One thumb screw between two microplates draws down a leaf spring that holds both. This part stands on the shaker's platform, takes the screw and stops the leaf. Heights in mm from the platform's top.
- The platform is 5 thick, with an M10 x 1 thread right through. A tray lies 10 below its top.
- The leaf's middle, 14 wide, must stop at height 11.5, however hard the screw is turned.
- The screw is 1/4-20 UNC and reaches 12.3 below the leaf. A retaining clip on it, 9 across, hangs up to 0.8 below the leaf.
- The plates' nests begin 12.4 either side of the axis.
- Hand torque reaches 0.4 N m, and the part must not turn with it.
- Spills and ethanol wipes; no liquid may run through to the heater below.
- 2,000 a year.

The post is a solid stop, so the leaf's own spring sets the force on the plates, whatever the hand does. It is turned from 303 stainless, which stands spills and ethanol.

The body is 12 mm in diameter and 11.5 mm high, and keeps 6.4 mm from each nest. A recess in its top, 9.5 mm wide and 1.2 mm deep, swallows the clip, so the leaf seats on the rim round it. The 1/4-20 thread is 15 mm deep for a 12.3 mm reach and ends blind, with 5.5 mm of metal below, so nothing runs through the post itself.

The M10 x 1 stud has a relief 1.5 mm long under the body, so the shoulder seats flat on the platform. The stud stands 4 mm out below and clears the tray by 1 mm. Flats 8 mm apart on its end let a spanner tighten it from below, against the thumb screw's 0.4 N m. The platform's thread is open to the heater, and a dry thread lets ethanol creep down it. So the stud goes in with removable thread lock all round its thread, which seals it and keeps it from working loose.

The part in CadQuery (millimetres):

```python
"""Clamp post."""

import cadquery as cq

PLATFORM_T = 5
POST_D = 12
POST_H = 11.5
STUD_D = 10
STUD_L = PLATFORM_T + 4
STUD_FLATS = 8
STUD_FLATS_L = 3.5
THUMB_M = 6.35
THUMB_L = 13
POST_TAP = THUMB_L + 2
RELIEF = 1.5
STUD_NECK = 8.7
BREAK = 0.5
E_ROOM = 9.5
E_ROOM_H = 1.2


stud = (
    cq.Workplane("XY")
    .circle(STUD_NECK / 2)
    .extrude(-RELIEF)
    .union(
        cq.Workplane("XY", origin=(0, 0, -STUD_L))
        .circle(STUD_D / 2)
        .extrude(STUD_L - RELIEF)
    )
    .faces("<Z")
    .edges()
    .chamfer(BREAK)
)

flats = (
    cq.Workplane("XY", origin=(0, 0, -STUD_L))
    .pushPoints([(side * (STUD_FLATS / 2 + 1), 0) for side in (-1, 1)])
    .rect(2, STUD_D)
    .extrude(STUD_FLATS_L)
)

post = (
    cq.Workplane("XY")
    .circle(POST_D / 2)
    .extrude(POST_H)
    .faces(">Z")
    .edges()
    .chamfer(BREAK)
    .union(stud)
    .cut(flats)
    .faces(">Z")
    .workplane(origin=(0, 0, POST_H))
    .cboreHole(THUMB_M, E_ROOM, E_ROOM_H, POST_TAP)
)

result = post
```
